The round wall under a 3.4 m observatory dome is built in eight equal sectors, and this is the skin of the six plain ones. Heights are from the slab, radii from the dome's axis.

A foot on the slab, a rib at each joint and a shelf at 1,394 to 1,400 mm, all of aluminium plate, end at a radius of 1,655 mm and join the skin's inner face for good. The dome's ring turns above, its underside at 1,492 mm, reaching out to 1,684. The home switch's magnet hangs under it, down to 1,486 mm and out to a radius of 1,655. The dome's skirt hangs outside, from a radius of 1,692, down to 1,370 mm. Wind presses with 540 Pa from either side. Rain must stay out, and the finished wall has to be light enough for a trailer. Thirty observatories a year take 180 skins.

Foot, ribs and shelf are aluminium and stay on for good, and mass counts, so the skin is aluminium sheet too and they are welded to it. It is cut flat by laser, rolled to 1,655 mm inside, and coated once the panel is welded.

Wind from outside tries to buckle it between foot and shelf. As a cylinder 1.39 m high, 2 mm sheet buckles at about 4 kPa. At 1 mm that falls to some 0.7 kPa, too near 540 Pa for a sheet that is never quite round.

It covers 45°, an arc of 1,300 mm, and is 1,484 mm high. That leaves 8 mm below the turning ring and 2 mm below its magnet, while the skirt overlaps the wall by 114 mm to shed rain. There are no holes to seal, and any of the six fits any plain place.

The model, in CadQuery:

```python
"""Wall panel."""

import math
import cadquery as cq

PANELS = 8
SECTOR = 360 / PANELS
WALL_IN = 1655
WALL_T = 2
WALL_H = 1484
WALL_R = WALL_IN + WALL_T


def sin(a):
    return math.sin(math.radians(a))


def cos(a):
    return math.cos(math.radians(a))


def polar(r, a):
    return (r * cos(a), r * sin(a))


def curved(r, t, half, z):
    """Rolled sheet of outer radius r about z, half degrees to each side of +x."""
    return (
        cq.Workplane("XY")
        .workplane(offset=z[0])
        .moveTo(*polar(r, -half))
        .threePointArc(polar(r, 0), polar(r, half))
        .lineTo(*polar(r - t, half))
        .threePointArc(polar(r - t, 0), polar(r - t, -half))
        .close()
        .extrude(z[1] - z[0])
    )


result = curved(WALL_R, WALL_T, SECTOR / 2, (0, WALL_H))
```
